This is the bright piston rod of a sham hydraulic ram on a toy loader. It slides in a barrel as the arm moves, and carries no load beyond a child's fingers.

Background sizes, measured along the ram from the barrel's pivot:
- Eye centre, on the arm: from 17.0 mm with the arm down to 33.4 mm with it up.
- Barrel: mouth at 14.3 mm, bore 2.11 mm there and wider behind; open tail at −5 mm, with free room to −8.5 mm.
- Overlap in the barrel: 3 mm or more at all times.
- At the eye: a 2.0 mm rivet, square to the ram, that clamps a thickness of 2.0 mm.
- It should shine like a real piston rod and keep its shine in use.
- Two per toy: 120,000 a year.

The length follows from the two ends of travel. With the arm up, the rod must reach 3 mm into the mouth: 33.4 − 14.3 + 3 = 22.1 mm at least. With the arm down it may come out of the tail to −8.5 mm: 25.5 mm at most. I take 24.5 mm from eye to tip, which keeps 5.4 mm inside at full lift.

The shank is 2.0 mm across, 0.11 mm under the barrel's mouth, so it is guided but slides freely. A 0.3 mm chamfer at the tip helps it in.

The eye is 4.4 mm across, so with the arm down it stops 0.5 mm short of the barrel. It is as thick as the shank, 2.0 mm, which is what the rivet clamps. Its hole is 2.1 mm and leaves 1.15 mm of metal round it.

Zinc die casting forms shank and eye in one shot, parted along the axis, and takes chrome plating well. Wire would need a flattened and pierced end.

The part in OpenSCAD (millimetres):

```openscad
// Lift rod. The origin is the eye's centre, not the barrel's pivot; the shank runs from it towards -Z, and the rivet's hole lies along X.

$fn = 96;

PLAY = 0.2;
LIFT_ROD_D = 2;
LIFT_ROD_L = 24.5;
ROD_EYE_D = 4.4;
RIVET_D = 2;

d = LIFT_ROD_D;
length = LIFT_ROD_L;
hole = RIVET_D + PLAY / 2;
chamfer = 0.3;

module rod() {
    translate([0, 0, -length])
        rotate_extrude()
            polygon([
                [0, 0],
                [d / 2 - chamfer, 0],
                [d / 2, chamfer],
                [d / 2, length - 1.5],
                [0, length - 1.5]
            ]);
}

module eye() {
    rotate([0, 90, 0])
        cylinder(d = ROD_EYE_D, h = d, center = true);
}

module rivet_hole() {
    rotate([0, 90, 0])
        cylinder(d = hole, h = 2 * d, center = true);
}

difference() {
    union() {
        rod();
        eye();
    }
    rivet_hole();
}
```
